A crop-spraying drone needs a 10 litre chemical tank with room for air above. From the floor under the aircraft's centre, y rearward, it hangs from flat seats 238 mm up at (±156, ±67) by upright M5 bolts in bushes 8.6 mm across, whose 19 mm flanges keep the 8.5 mm bolt heads from slipping through, between 20 mm legs at y = ±67 that lean in 20 degrees from x = ±266 at 15 mm up; the space above the seats belongs to their clamps. It must stay above 120 mm and below 350 mm, and within y = -320 to 220. A tray 186 mm wide with 5.3 kg of batteries, loaded from the rear, is screwed to its top at (±70, -114) and (±40, 147), a 0.4 kg pump on a 76 x 44 mm M4 pattern and a radar on 78 x 50 mm go underneath, the filler cap's strap is held by one M4 screw in front, and separately made threaded necks need a 100 mm hole in front and a 34 mm hole at the lowest point; 3,000 a year.

Chemicals point to polyethylene, and the shape to rotomoulding. A blown tube of melt would thin too far in the deep nose and sump; rotomoulding coats them with a 3 mm wall, and at 3,000 a year it keeps pace.

A well 32 mm deep sinks the batteries into the top and drains to the rear. The filler hole is on a nose ahead of them, tilted 12 degrees forward. The sump reaches 40 mm below the main floor, so the last liquid runs to the outlet.

At each seat the body is cut back above and below, which leaves an ear 20 mm thick between clamp and bolt head. The bolt passes a 9 mm tunnel whose wall is unbroken, so it can't leak. Thirteen blind pockets, 8 to 10 mm deep, take M4 inserts on the same principle. Most outer edges have a 12 mm radius, which helps the melt to spread evenly.

The part in build123d (millimetres):

```python
"""Tank."""

import functools
import math
from build123d import *

WALL_ROUND = 1.5
LEG_Y = 67
TANK_WALL, TANK_EDGE_R = 3, 12
TANK_TOP, WELL_Z, CHANNEL_Z, TANK_FLOOR, SUMP_Z = 312, 280, 189, 178, 138
PUMP_EDGE, PUMP_SLOPE, PUMP_ALONG = 112, 15, 40  # the floor rises behind this edge, and carries the pump
TANK_FACETS = {
    0: ((56, 178), (164, 210), (171, 220), (170, 242), (120, 312)),
    -23: ((150, 200), (198, 220), (197, 238), (152, 312)),
    -54: ((160, 190), (207, 226), (206, 244), (176, 312)),
    -90: ((160, 178), (215, 226), (212, 258), (158, 312)),
    20: ((140, 198), (189, 218), (188, 236), (130, 312)),
    54: ((170, 194), (195, 220), (194, 238), (136, 312)),
    90: ((188, 198), (195, 226), (194, 250), (136, 312)),
}
SUMP_FACETS = {
    0: ((32, 138), (154, 204), (154, 222)), -25: ((76, 138), (146, 202), (146, 222)), -54: ((150, 160), (182, 206), (182, 222)),
    -90: ((130, 138), (186, 196), (186, 222)), 90: ((-70, 138), (28, 160), (40, 190), (40, 222)),
}
WELL_FACETS = {0: ((100, WELL_Z), (103, TANK_TOP)), -45: ((153, WELL_Z), (156, TANK_TOP)), -90: ((130, WELL_Z), (133, TANK_TOP))}  # the packs' well drains to the rear
CHANNEL_FACETS = {0: ((23, 178), (15, CHANNEL_Z)), -90: ((-10, 178), (-18, CHANNEL_Z)), 90: ((102, 178), (94, CHANNEL_Z))}  # a groove along the floor
FLUTE_Z, FLUTE_L, FLUTE_R, FLUTE_DEPTH = 148.8, 60, 11, 3  # and one across the sump
EAR_X, EAR_TOP, EAR_BOTTOM, EAR_HOLE, NOTCH_X, NOTCH_W = 156, 238, 218, 9, 140, 40
FILLER_Y = -222
FILLER_Z = 310
FILLER_TILT = 12
NOSE_R = 68
FILLER_HOLE = 100
OUTLET_HOLE = 34
CHIN = ((195, 190), (286, 268))  # the nose's underside
STRAP_FOOT = -17
OUTLET_Y = -100
INSERT_D, INSERT_L, TRAY_LIFT = 7, 10, 2  # the tray's inserts stand proud, so that the straps pass under it
TRAY_SCREWS = ((70, -114), (-70, -114), (40, 147), (-40, 147))
PUMP_SCREW = (38, 22)
CUT = Mode.SUBTRACT
X = Vector(1, 0, 0)
Z = Vector(0, 0, 1)


def tan(degrees):
    return math.tan(math.radians(degrees))


def polar(radius, degrees):
    return radius * math.cos(math.radians(degrees)), radius * math.sin(math.radians(degrees))


def corners(x, y):
    return [(x, y), (-x, y), (-x, -y), (x, -y)]


def facing(origin, way):
    return Plane(Vector(origin), z_dir=Vector(way))


def level(z, x=0, y=0):
    return Plane((x, y, z), x_dir=X, z_dir=Z)


FILLER = Pos(0, FILLER_Y, FILLER_Z) * Rot(FILLER_TILT, 0, 0)
OUTLET_FOOT = Pos(0, OUTLET_Y, SUMP_Z) * Rot(180, 0, 0)
PUMP = Pos(0, PUMP_EDGE, TANK_FLOOR) * Rot(PUMP_SLOPE, 0, 0) * Pos(0, PUMP_ALONG, 0) * Rot(0, 180, 0)
STRAP_SEAT = FILLER * Pos(0, -NOSE_R, STRAP_FOOT) * Rot(90, 0, 0)


def on_facet(facets, bearing, z, across):
    """A pair of seats on one of the tank's facets, at a height and so far to each side of its middle."""
    profile = facets[bearing if bearing in facets else 180 - bearing]
    (d0, z0), (d1, z1) = next(stretch for stretch in zip(profile, profile[1:]) if z < stretch[1][1])
    face = Rot(0, 0, bearing) * Pos(d0 + (d1 - d0) * (z - z0) / (z1 - z0), 0, z) * Rot(0, math.degrees(math.atan2(z1 - z0, d0 - d1)), 0)
    return [face * Pos(0, side * across) for side in (1, -1)]


INSERT_MARKS = (
    *[(SUMP_FACETS, bearing, z, 21) for bearing in (0, 180) for z in (168, 192)],
    *[(SUMP_FACETS, 90, FLUTE_Z + dz, 16) for dz in (-4.6, 4.6)], (SUMP_FACETS, -90, 166, 33), (SUMP_FACETS, -90, 184, 33),
    *[(TANK_FACETS, 90, z, 39) for z in (215, 238, 267)],
)
TRAY_SEATS = [Pos(x, y, WELL_Z + TRAY_LIFT) for x, y in TRAY_SCREWS]
INSERT_SEATS = [
    *TRAY_SEATS,
    *[PUMP * Pos(x, y) for x, y in corners(*PUMP_SCREW)],
    STRAP_SEAT,
    *[Pos(x, 78 + y, TANK_FLOOR) * Rot(180, 0, 0) for x, y in corners(39, 25)],  # for a ground radar
]


def spin(profile, plane=Plane.XY, arc=360, mode=Mode.ADD):
    """Revolves (radius, height) points about the plane's normal; a third size rounds that corner."""
    with BuildSketch(Plane(plane.origin, x_dir=plane.x_dir, z_dir=-plane.y_dir)) as section:
        Polygon(*[point[:2] for point in profile], align=None)
        for r, z, radius in (point for point in profile if len(point) == 3):
            fillet(section.vertices().sort_by_distance((r, z, 0))[0], radius)
    revolve(section.sketch, Axis(plane.origin, plane.z_dir), arc, mode=mode)


def rod(d, start, end, plane=Plane.XY, taper=0, mode=Mode.ADD):
    """A round boss or hole along the plane's normal, d across at its start and narrowing toward its end."""
    spin([(0, start), (d / 2, start), (d / 2 - abs(end - start) * tan(taper), end), (0, end)], plane, mode=mode)


def facet_planes(facets):
    """A plane for each stretch of each profile, facing outward."""
    planes = []
    for bearing, profile in facets.items():
        for angle in {bearing % 360, (180 - bearing) % 360}:
            out = Vector(polar(1, angle))
            planes += [facing(out * d0 + Z * z0, out * (z1 - z0) + Z * (d0 - d1)) for (d0, z0), (d1, z1) in zip(profile, profile[1:])]
    return planes


def soft_block(blank, planes, radius, by):
    """What the planes leave of a blank, with every edge rounded; by: how far under the skin."""
    with BuildPart() as block:
        add(blank)
        for plane in planes:
            split(bisect_by=plane.offset(-radius), keep=Keep.BOTTOM)
        offset(amount=radius - by, kind=Kind.ARC)
    return block.part


@functools.cache
def tank_body(by):
    """The tank as one solid, by under its skin. The wall runs unbroken round each insert and through each ear's bolt hole."""
    blank = Pos(0, 0, EAR_TOP) * Box(600, 600, 300)
    main = soft_block(blank, [*facet_planes(TANK_FACETS), Plane(PUMP), level(TANK_TOP), facing(TANK_FLOOR * Z, -Z)], TANK_EDGE_R, by)
    sump = soft_block(blank, [*facet_planes(SUMP_FACETS), level(EAR_TOP), facing(SUMP_Z * Z, -Z)], TANK_EDGE_R, by)
    well = soft_block(blank, [*facet_planes(WELL_FACETS), facing(WELL_Z * Z, -Z)], 6, -by)
    channel = soft_block(blank, [*facet_planes(CHANNEL_FACETS), level(CHANNEL_Z)], 8, -by)
    barrel = FILLER * Rot(0, 0, 90) * Cylinder(NOSE_R - 8, 400)
    nose = soft_block(barrel, [*facet_planes({-90: CHIN}), Plane(FILLER), facing(200 * Z, -Z)], 8, by)
    with BuildPart() as notch:
        Box(80, NOTCH_W + 2 * by, 100 + 2 * by, align=(Align.MIN, Align.CENTER, Align.CENTER))
        fillet(notch.edges(), 5 + by)
    with BuildPart() as flute:
        Cylinder(FLUTE_R + by, FLUTE_L + 2 * by, rotation=(90, 0, -90))
        fillet(flute.edges().filter_by(GeomType.CIRCLE), FLUTE_R - 1 + by)
    with BuildPart() as pocket:
        rod(INSERT_D + 2 * by, 1, -INSERT_L - by)
        if by:
            fillet(pocket.edges().sort_by(Axis.Z)[0], by)
    with BuildPart() as tunnel:
        rod(EAR_HOLE + 2 * by, EAR_BOTTOM - 1, EAR_TOP + 1)
    with BuildPart() as mark:
        rod(INSERT_D + 2 + 0.7 * by, 1 - by, -0.5 - by, taper=45)
    with BuildPart() as tank:
        add(main)
        add(well, mode=CUT)
        fillet(tank.edges(Select.NEW), 8 - by)
        add(nose)
        fillet(tank.edges(Select.NEW), TANK_EDGE_R + by)
        add(channel, mode=CUT)
        fillet(tank.edges(Select.NEW), 6 - by)
        with PolarLocations(NOTCH_X - by, 2):  # room for the leg clamps above the ears, and for the bolts' heads below
            with Locations(*[(0, y, z) for y in (LEG_Y, -LEG_Y) for z in (EAR_TOP + 50, EAR_BOTTOM - 50)]):
                add(notch.part, mode=CUT)
        fillet(tank.edges(Select.NEW), 5 - by)
        add(sump)
        add(on_facet(SUMP_FACETS, 90, FLUTE_Z, 0)[0] * Pos(0, 0, FLUTE_R - FLUTE_DEPTH) * flute.part, mode=CUT)
        add([*(Pos(x, y) * tunnel.part for x, y in corners(EAR_X, LEG_Y)), *(seat * pocket.part for seat in INSERT_SEATS)], mode=CUT)
        if by:
            fillet(tank.edges(Select.NEW), WALL_ROUND)  # the melt gathers round the feet of tunnels and pockets
        add([seat * mark.part for pair in INSERT_MARKS for seat in on_facet(*pair)], mode=CUT)
    return tank.part


skin, room = tank_body(0), tank_body(TANK_WALL)
with BuildPart() as tank:
    add(skin)
    add(room, mode=CUT)
    for foot, hole in ((FILLER, FILLER_HOLE), (OUTLET_FOOT, OUTLET_HOLE)):
        rod(hole, -TANK_WALL - 1, 1, Plane(foot), mode=CUT)

result = tank.part
```
